- Insulating block at a robot's rear for two charging strips and two infrared receivers. 500 a year.
- Datum: x = 0 at the strips' outer faces, positive outward; z = 0 on the floor plate; y = 0 in the middle.
- Strips: 70 x 12 x 8 mm with round ends, at z = 25 and 53. Each has M4 threads at y = ±22. The one at +22 takes a fixing screw from inside, and the one at -22 an 8 mm metal sleeve that carries the current.
- Receivers: M12 x 1 barrels, 26 mm long, at y = ±16, z = 75, fitted from inside.
- Floor plate: 8 mm steel with 4.5 mm holes at x = -23, y = ±38, for M4 x 16 screws from below.
- The skirt's opening is 91 mm wide and ends at z = 87.5.
- 29.4 V, 5 A. Docking presses 4 N on each strip. A runaway drive could press 325 N on both together.
- Mist of disinfectant settles here.

Acetal insulates, takes up little water and holds threads. At 26 mm thick the block would sink if moulded, so it is milled from bar, first from the face and then from below.

The thickness matches the receivers' barrels, which screw right through. Each strip lies in a pocket 3 mm deep with 0.1 mm of play all round, so it can't turn, and stands 5 mm proud for the dock. About 16 mm separates the two strips. The sleeve holes are 8.2 mm, so the sleeves pass freely.

The block is 90 mm wide and 87 mm high, which leaves half a millimetre to the skirt's opening. Its floor threads are 12 mm deep, and the screws use 8 mm. If the drive runs away, 325 N at a mean height of 39 mm tips the block over its inner edge, 8 mm from the screws. That pulls each with about 790 N, or 10 MPa of shear in the thread.

The part in build123d (millimetres):

```python
"""Contact holder. Here x = 0 is the block's inner face, 31 mm inward of the brief's datum; y and z are the brief's."""

from build123d import *

clear = {3: 3.4, 4: 4.5, 5: 5.5, 6: 6.6}  # ISO 273 clearance holes
floor_z = 33
floor_t = 8
floor_top = floor_z + floor_t
contact_zs = (66, 94)
contact_l = 70
contact_h = 12
contact_pitch = 44
contact_sleeve_d = 8
contact_play = 0.2
holder_x, holder_t, holder_w, holder_h, holder_pocket, holder_screw_y, holder_thread = 228, 26, 90, 87, 3, 38, 12
beacon_z, beacon_y, receiver_d = 116, 16, 12  # two beams and two receivers, side by side


def slab(x0, x1, y0, y1, z0, z1, mode=Mode.ADD):
    with Locations((x0, y0, z0)):
        Box(x1 - x0, y1 - y0, z1 - z0, align=Align.MIN, mode=mode)


def posts(points, d, z0, z1, mode=Mode.ADD, plane=Plane.XY):
    with Locations(plane), Locations(*[(x, y, (z0 + z1) / 2) for x, y in points]):
        Cylinder(d / 2, abs(z1 - z0), mode=mode)


def holes(points, d, z0, z1, plane=Plane.XY):
    posts(points, d, z0, z1, Mode.SUBTRACT, plane)


def stadium(l, w, plane, at=(0, 0), turn=90):
    with BuildSketch(plane) as sketch:
        with Locations(at):
            SlotOverall(l, w, rotation=turn)
    return sketch.sketch


def about(at, points):
    return [(at[0] + x, at[1] + y) for x, y in points]


holder_screws = [(holder_x + 8, y) for y in (-holder_screw_y, holder_screw_y)]
beacons = [(-beacon_y, beacon_z), (beacon_y, beacon_z)]
terminal_screws, contact_screws = [[(s * contact_pitch / 2, z - floor_top) for z in contact_zs] for s in (-1, 1)]

with BuildPart() as part:
    slab(0, holder_t, -holder_w / 2, holder_w / 2, 0, holder_h)
    for z in contact_zs:
        extrude(stadium(contact_l + 0.2, contact_h + 0.2, Plane.YZ.offset(holder_t), (0, z - floor_top), 0), -holder_pocket, mode=Mode.SUBTRACT)
    holes(contact_screws, clear[4], 0, holder_t, Plane.YZ)
    holes(terminal_screws, contact_sleeve_d + contact_play, 0, holder_t, Plane.YZ)
    holes(about((0, -floor_top), beacons), receiver_d, 0, holder_t, Plane.YZ)
    holes([(x - holder_x, y) for x, y in holder_screws], 4, 0, holder_thread)

result = part.part
```
